Three of these join the two side rails of a sliding tray's base frame, at its front, at its rear and 250 mm ahead of its rear end. One pattern should serve all three. Sizes in mm are from the frame's middle line and the bed floor.
- The rails' upright webs stand 420 either side and need bracing.
- M10 bolts, fitted from above, hold it to the floor 240 to 280 either side.
- Two of the three carry rubber buffers, 30 in diameter with M8 studs, 350 either side and 35 up. A slammed tray pushes each with an estimated 2.4 kN.
- Those two also carry a lock bar on the middle line, resting 20 up.
- Tray parts pass 26 up near the middle, and 57 up beyond 300.
- At the rear, an M12 nut on each rail, 52 up and centred on this part, must stay reachable.
- The loaded tray lifts each end of the front one with up to 420 N.
- 3,000 a year.

A folded U, open at the top, leaves the axle nuts and buffer nuts within reach. It is 45 mm wide, in 4 mm mild steel, laser cut, bent and powder coated with the frame.

Its flanges are 20 mm high in the middle, where the lock bar rests and the tray's parts pass low. Between 303 and 320 mm from the middle they rise to 55 mm. There they brace the rails' webs and back the whole buffer, and still pass 2 mm under the tray.

The bed slots are 70 × 11 mm, so a bolt can sit anywhere from 231 to 289 mm out. With the bolt at the inner end, 420 N × 190 mm bends the slotted section with about 110 MPa, against 235.

The doubtful place is the upright flange behind each buffer: it stands free at the top, so a slam test has to prove it.

CAD program (FreeCAD, mm):

```python
"""Crossmember. The raised ends carry the buffers and brace the rails' webs."""

import FreeCAD as App
import Part
from FreeCAD import Vector

CROSS_T = 4
M8_CLEAR = 9
M10_CLEAR = 11
RAIL_X = 420
STOP_X = 350
CROSS_W, CROSS_LOW, CROSS_HIGH, CROSS_RAMP = 45, 20, 55, (303, 320)
CROSS_NICK_X, CROSS_NICK = -160, (8, 4)
BUFFER_Z = 35
BED_SLOT_X, BED_SLOT_LEN = 260, 70  # for M10 cap screws with washers, fitted from above before the tray goes in
SIDES = (-1, 1)


half, (foot, top) = CROSS_W / 2, CROSS_RAMP


def rounded_trough(width, z, radius):
    """Box along X, standing on z, with its two long bottom edges rounded."""
    box = Part.makeBox(2 * RAIL_X, width, CROSS_HIGH, Vector(-RAIL_X, -width / 2, z))
    edges = [
        e for e in box.Edges
        if abs(e.CenterOfMass.x) < 0.1 and abs(e.CenterOfMass.z - z) < 0.1
    ]
    return box.makeFillet(radius, edges)


# Folded channel, inner bend radius equal to the sheet thickness
inside = rounded_trough(CROSS_W - 2 * CROSS_T, CROSS_T, CROSS_T)
channel = rounded_trough(CROSS_W, 0, 2 * CROSS_T).cut(inside)

# Lowered middle between the raised ends
right = [(foot, CROSS_LOW), (top, CROSS_HIGH), (RAIL_X, CROSS_HIGH), (RAIL_X, 2 * CROSS_HIGH)]
outline = [Vector(u, half, v) for u, v in right + [(-u, v) for u, v in reversed(right)]]
relief = Part.Face(Part.makePolygon(outline + outline[:1])).extrude(Vector(0, -CROSS_W, 0))
for x, radius in ((top, 8), (foot, 12)):
    corners = [e for e in relief.Edges if abs(abs(e.CenterOfMass.x) - x) < 0.1]
    relief = relief.makeFillet(radius, corners)

# Buffer holes and nick, in the -Y wall only
buffer_holes = [
    Part.makeCylinder(M8_CLEAR / 2, half, Vector(s * STOP_X, 0, BUFFER_Z), Vector(0, -1, 0))
    for s in SIDES
]
nick = Part.makeBox(
    CROSS_NICK[0],
    half,
    2 * CROSS_NICK[1],
    Vector(CROSS_NICK_X - CROSS_NICK[0] / 2, -half, CROSS_LOW - CROSS_NICK[1]),
)
nick = nick.makeFillet(1.5, [e for e in nick.Edges if abs(e.CenterOfMass.y + half / 2) < 0.1])

bed_slots = []
r = M10_CLEAR / 2
straight = BED_SLOT_LEN / 2 - r
for s in SIDES:
    x = s * BED_SLOT_X
    a, b = Vector(x - straight, -r, 0), Vector(x + straight, -r, 0)
    c, d = Vector(x + straight, r, 0), Vector(x - straight, r, 0)
    slot = Part.Wire([
        Part.LineSegment(a, b).toShape(),
        Part.Arc(b, Vector(x + BED_SLOT_LEN / 2, 0, 0), c).toShape(),
        Part.LineSegment(c, d).toShape(),
        Part.Arc(d, Vector(x - BED_SLOT_LEN / 2, 0, 0), a).toShape(),
    ])
    bed_slots.append(Part.Face(slot).extrude(Vector(0, 0, CROSS_T)))

result = channel
for tool in [relief, *buffer_holes, nick, *bed_slots]:
    result = result.cut(tool)
Part.show(result)
```
